- In each digit of a prosthetic hand a motor-driven worm climbs round this fixed toothed part and so bends the digit. 50 a year.
- Datum: the knuckle axis; angles from straight down the fixed block toward the back of the hand.
- Worm: hardened steel, one right-hand start, module 0.5, pitch diameter 6 mm, centres 14.04 mm. It works from 9 to 94° in fingers and 30 to 102° in the thumb.
- The knuckle pin, 2.5 mm, is held here and turns in the digit's two lugs, which stand 4.2 mm apart.
- The block has a slot 4.05 mm wide. An M2 screw crosses it 6.6 mm below the axis, and a 1.5 mm spring pin 5.3 mm below and 5.2 mm behind.
- In fingers, a cord of 0.9 mm is anchored here and must be drawn in as the digit bends, by 5.45 mm a radian in the middle of the travel and less toward its ends, with up to about 250 N.
- Worst torque: 2.4 N m, held at rest. Greased, not sealed.

With the worm at 14.04 mm and 44 teeth to the full circle, the pitch radius is 11.04 mm. The 2.4 N m then press on the teeth with about 218 N. Phosphor bronze runs well against hardened steel.

The sector is 4 mm thick, to fit the slot. To use that width, the teeth are throated: their flanks rise by up to 0.48 mm toward their ends and reach round the worm, with the tips trimmed to a radius of 11.75 mm. The hob is a tenth larger than the worm, so contact stays near the middle.

One sector serves fingers and thumb. Its teeth run from −20 to 118°, past both ranges.

The hub holds the knuckle pin tight in a 2.49 mm hole. Screw and spring pin sit 5.4 mm apart and share the torque as a couple of about 450 N. A drum of 5 mm radius winds the cord, whose knot sits in a cross hole of 2.2 mm. The cord bends by about 30° over the mouth of its 1.1 mm hole in an open finger, and by about 20° over the drum's end in a shut one. Sharp edges there would chafe it through, so both mouths of that hole and the drum's end are rounded to 0.3 mm.

A whole wheel is turned and hobbed first, since a hob needs a full circle. Then the sector is milled out of it.

CAD program (build123d, mm):

```python
"""Worm sector."""

import math
from functools import cache
from build123d import *

FAR = 60  # past any face of a piece
MODULE, PRESSURE_ANGLE, BACKLASH = 0.5, 20, 0.08
WORM_PD = 6
SECTOR_TEETH = 44
LEAD_ANGLE = math.degrees(math.asin(MODULE / WORM_PD))  # 4.8 degrees: the worm locks itself
AXIAL_MODULE = MODULE / math.cos(math.radians(LEAD_ANGLE))
HOB_PD, THROAT_RISE, SECTOR_RIM = 6.6, 0.48, 11.75  # the sector is throated by a hob a tenth larger than the worm: how far its teeth rise at their ends, and the radius of the rim
SECTOR_SCREW = (0, -6.6)
SECTOR_SCREW_HOLE = 2.05
SPRING_PIN_D = 1.5
SECTOR_PIN = (5.2, -5.3)
SECTOR_T, SECTOR_HUB, SECTOR_ENDS = 4, 2.5, (-20.5, 118.6)  # angles from straight down toward the back
CORD_D, DRUM_R, DRUM_ENDS, DRUM_NOTCH = 0.9, 5, (15, 46), (2.2, 72)  # the cord winds on a drum between these angles from the back; the notch's width and lean
KNOT_HOLE = 2.2
KNOT_DEPTH = 3.4
CORD_HOLE = 1.1
CORD_EDGE_R = 0.3  # rounds both mouths of the cord's hole and the drum's end, where the loaded cord bends
SECTOR_NECK, SECTOR_FLANK_R = [(-0.7, 2.4), (-2.45, 0.5), (-3.3, -3)], 10.4
PIVOT_BORE = 2.49


def outline(*corners):
    """A closed outline through (u, v) or (u, v, corner radius)."""
    points = [c[:2] for c in corners]
    turning = sum(a[0] * b[1] - a[1] * b[0] for a, b in zip(points, points[1:] + points[:1]))
    with BuildSketch() as flat:
        Polygon(*(points if turning > 0 else points[::-1]), align=None)
        for u, v, radius in (c for c in corners if len(c) == 3):
            fillet(flat.vertices().sort_by_distance((u, v, 0))[0], radius)
    return flat.sketch


def discs(d, *centres):
    with BuildSketch() as flat:
        with Locations(*(centres or [(0, 0)])):
            Circle(d / 2)
    return flat.sketch


def along_z(sketch, z0, z1, mode=Mode.ADD, on=Location()):
    plane = Plane(on).offset(z0)
    extrude(plane * sketch, z1 - z0, dir=plane.z_dir, mode=mode)


def polar(radius, angle):
    return radius * math.cos(math.radians(angle)), radius * math.sin(math.radians(angle))


CUT, KEEP = Mode.SUBTRACT, Mode.INTERSECT


def tooth_flank(module, teeth, backlash, helix=0, shift=0):
    """(radius, half angle) along a tooth, from the root to the tip, as cut by a hob that stands so much further out."""
    pitch = module * teeth / 2 / math.cos(math.radians(helix))
    pressure = math.radians(PRESSURE_ANGLE)
    base = pitch * math.cos(pressure)
    involute = lambda r: math.tan(a := math.acos(min(base / r, 1))) - a
    half = math.pi / teeth / 2 + (shift * math.tan(pressure) - backlash / 2) / pitch + involute(pitch)
    return [(r + shift, math.degrees(half - involute(r + shift))) for r in (pitch - 1.25 * module, pitch, pitch + module)]


def gear_wire(flank, teeth, z, turn):
    spot = lambda r, a: Vector(*polar(r, a + turn), z)
    edges = []
    for k in range(teeth):
        at, following = k * 360 / teeth, (k + 1) * 360 / teeth
        rising, falling = [spot(r, at - a) for r, a in flank], [spot(r, at + a) for r, a in flank[::-1]]
        edges += [Edge.make_three_point_arc(*rising), Edge.make_line(rising[-1], falling[0]), Edge.make_three_point_arc(*falling), Edge.make_line(falling[-1], spot(flank[0][0], following - flank[0][1]))]
    return Wire(edges)


def throat(z):
    """How far the sector's teeth rise round the worm, so far from its middle plane."""
    return min(z * z / HOB_PD, THROAT_RISE)


def worm_wheel(teeth, width, throated=False):
    """Right-hand helical teeth about z, with a tooth on +x half way up."""
    twist = math.degrees(math.tan(math.radians(LEAD_ANGLE)) / (AXIAL_MODULE * teeth / 2))
    levels = [(k * width / 4, throat(k * width / 4)) for k in range(-2, 3)] if throated else [(-width / 2, 0), (width / 2, 0)]
    return Solid.make_loft([gear_wire(tooth_flank(MODULE, teeth, BACKLASH, LEAD_ANGLE, shift), teeth, z, z * twist) for z, shift in levels], ruled=not throated)


def on_drum(angle, off=CORD_D / 2, back=0):
    """(y, z) of a point off the drum, or further back along its tangent. Here y runs toward the back of the hand and z up the block; in_sector turns them into the wheel's x and y."""
    (y, z), (u, v) = polar(DRUM_R + off, angle), polar(back, angle - 90)
    return y + u, z + v


CORD_KNOT = on_drum(DRUM_ENDS[0], CORD_HOLE / 2 + 0.05, KNOT_DEPTH)


def in_sector(y, z):
    return -z, y


def cord_way():
    """The room for the cord: the notch's round bottom, the knot's hole and between them the cord's own hole, rounded at both mouths."""
    start, bottom = DRUM_ENDS[0], DRUM_NOTCH[0]
    seat, knot, middle = [(*in_sector(*at), 0) for at in (on_drum(start, bottom / 2), CORD_KNOT, on_drum(start, CORD_HOLE / 2 + 0.05, KNOT_DEPTH / 2))]
    outward, along = [(*in_sector(*polar(1, angle)), 0) for angle in (start, start + 90)]
    with BuildPart() as way:
        along_z(discs(bottom - 0.01), -SECTOR_T, SECTOR_T, on=Pos(*seat) * Rot(0, 0, 180))  # half a turn keeps the seam of its face off the mouth
        along_z(discs(CORD_HOLE), 0, KNOT_DEPTH, on=Location(Plane(knot, x_dir=outward, z_dir=along)))
        along_z(discs(KNOT_HOLE), -SECTOR_T, SECTOR_T, on=Pos(*knot))
        hole = way.faces().sort_by_distance(middle)[0]
        fillet(hole.edges().filter_by(GeomType.LINE, reverse=True), CORD_EDGE_R)
    return way.part


@cache
def make_worm_sector():
    """Cut from a whole wheel whose axis is z: +x points down the block and +y toward the back of the hand."""
    (first, last), (start, end), (width, lean) = SECTOR_ENDS, DRUM_ENDS, DRUM_NOTCH
    seat = Vector(on_drum(start, width / 2))
    wall = seat + Vector(polar(width / 2, lean - 90))
    notch = [(0, 0), seat, wall, wall + Vector(polar(DRUM_R, lean)), on_drum(end, DRUM_R)]
    with BuildPart() as sector:
        add(worm_wheel(SECTOR_TEETH, SECTOR_T, throated=True))
        with BuildSketch(Plane.XY.offset(-SECTOR_T)) as plan:
            add(outline(*[in_sector(*corner) for corner in (on_drum(end, 0), *SECTOR_NECK)], polar(SECTOR_FLANK_R, first), *[polar(FAR, a) for a in (first, (first + last) / 2, last)], polar(SECTOR_FLANK_R, last)))
            add(outline(*[in_sector(*tuple(corner)[:2]) for corner in notch]) - discs(2 * DRUM_R), mode=CUT)
            Circle(SECTOR_HUB)
            Circle(SECTOR_RIM, mode=KEEP)
            fillet(plan.vertices().sort_by_distance((*in_sector(*on_drum(end, 0)), 0))[0], CORD_EDGE_R)  # the drum's end
        extrude(amount=2 * SECTOR_T, mode=KEEP)
        for d, at in ((PIVOT_BORE, (0, 0)), (SECTOR_SCREW_HOLE, SECTOR_SCREW), (SPRING_PIN_D, SECTOR_PIN)):
            along_z(discs(d, in_sector(*at)), -SECTOR_T, SECTOR_T, CUT)
        add(cord_way(), mode=CUT)
    return sector.part


result = make_worm_sector()
```
